A laser scanner has to look round the corner of a robot's body. Its housing sits on the outside of that corner; two per robot, 120 a year.

Datum: the point where the two walls' outer faces would meet, at the housing's underside; x outward along the diagonal, z up.

- Body corner: 90°, rounded to 20 mm, upright.
- Holes of 4.5 mm in each wall, 32 mm from the datum, at z = 18 and 58. The wall on the +y side also has a 16 mm cable hole at 32 mm, z = 38, with a 21 mm grommet; the plug needs 12 mm.
- Scanner: 50 × 50 mm, centred at x = 27, from z = 2 to 61, 0.13 kg. It looks out below z = 0, and its cable leaves the back at y = 22, z = 38.
- It hangs on a 2 mm plate in the housing's mouth, screwed at (−12, ±29) and (30, ±29.5).
- A hand may press down on the outer edge with 100 N.
- Indoors; visible and painted.

The scanner sees below the housing, so the mouth faces down and everything else is closed. The shape hugs a rounded corner and has bosses in three directions. Sintered PA12 makes that in one piece, and 120 a year don't justify a mould with slides.

Walls and roof are 3 mm. The outside is 74 mm wide, reaches 58 mm from the datum and is 68 mm high, which leaves 3 mm in front of the scanner and 4 mm above it. The outer corners have an 18 mm radius, so that it slides off door frames.

Four bosses take M4 inserts against the body's walls, screwed from inside the body. A hand's 100 N acts 58 + 23 = 81 mm out from the screws. That gives 8.1 N m, and the two upper inserts then pull with about 90 N each. Four more bosses, with 2.3 mm holes for thread-forming screws, end 2 mm inside the mouth, so the plate lies flush. A 23 mm recess clears the grommet, and a 12 mm bore lets the plug through.

CAD program (OpenSCAD, mm):

```openscad
// Pod.

$fn = 96;

SHEET = 2;  // thickness of the scanner's plate
SHELL_R = 20;
POD_H = 68;
POD_W = 74;
POD_OUT = 58;
POD_R = 18;
POD_WALL = 3;
POD_RIM_R = 1.5;
POD_SCREW_S = 32;
POD_SCREW_Z = [18, 58];
POD_CABLE_Z = 38;
POD_CABLE_HOLE = 16;
POD_PLUG_WAY = 12;
SCANNER_CABLE_Y = 22;
POD_HOLES = [for (p = [[-12, 29], [30, 29.5]], side = [-1, 1]) [p[0], side * p[1]]];
eps = 0.01;

module rounded_rect(w, l, r) {
    offset(r) square([w - 2 * r, l - 2 * r], center = true);
}

// The shell's corner and all that lies behind the pod.
module shell_corner(inset) {
    translate([-100 / sqrt(2), 0])
        rotate(45)
            rounded_rect(100 + 2 * inset, 100 + 2 * inset, SHELL_R + inset);
    translate([-POD_W / 2 + 1.5 + 3 * inset - 100, -50])
        square(100);
}

// A pod's plan: a diagonal block less the shell's corner.
module pod_outline(inset) {
    difference() {
        translate([POD_OUT - inset - 60, 0])
            rounded_rect(120, POD_W - 2 * inset, POD_R - inset);
        shell_corner(inset);
    }
}

// An upright post with rounded rims, for the corners of the block.
module corner_post() {
    rotate_extrude()
        hull() {
            square([POD_R - POD_RIM_R, POD_H]);
            for (z = [POD_RIM_R, POD_H - POD_RIM_R])
                translate([POD_R - POD_RIM_R, z]) circle(POD_RIM_R);
        }
}

module pod_body() {
    difference() {
        hull()
            for (x = [POD_OUT - 120 + POD_R, POD_OUT - POD_R], side = [-1, 1])
                translate([x, side * (POD_W / 2 - POD_R), 0]) corner_post();
        translate([0, 0, -eps])
            linear_extrude(POD_H + 2 * eps) shell_corner(0);
    }
}

// A cylinder into the pod from its diagonal face, between two depths.
module diagonal_rod(a, z, d, from, to) {
    rotate([0, 0, a])
        translate([from, a / 45 * POD_SCREW_S, z])
            rotate([0, 90, 0])
                cylinder(d = d, h = to - from);
}

module pod() {
    difference() {
        union() {
            difference() {
                pod_body();
                translate([0, 0, -eps])
                    linear_extrude(POD_H - POD_WALL + eps) pod_outline(POD_WALL);
            }
            // posts for the scanner's screws
            for (p = POD_HOLES)
                translate([p[0], sign(p[1]) * (POD_W / 2 - 6.5), SHEET])
                    linear_extrude(16 - SHEET) rounded_rect(8, 9.5, 1);
            // bosses, rooted in the wall
            for (a = [-45, 45], z = POD_SCREW_Z)
                diagonal_rod(a, z, 10, POD_WALL / 2, 9);
        }
        for (p = POD_HOLES)
            translate([p[0], p[1], 0]) cylinder(d = 2.3, h = 12);
        for (a = [-45, 45], z = POD_SCREW_Z)
            diagonal_rod(a, z, 5, -eps, 7.5);
        translate([-45, SCANNER_CABLE_Y, POD_CABLE_Z])
            rotate([0, 90, 0])
                cylinder(d = POD_PLUG_WAY, h = 45);
        // room for the grommet
        diagonal_rod(45, POD_CABLE_Z, POD_CABLE_HOLE + 7, -eps, POD_WALL + eps);
    }
}

pod();
```
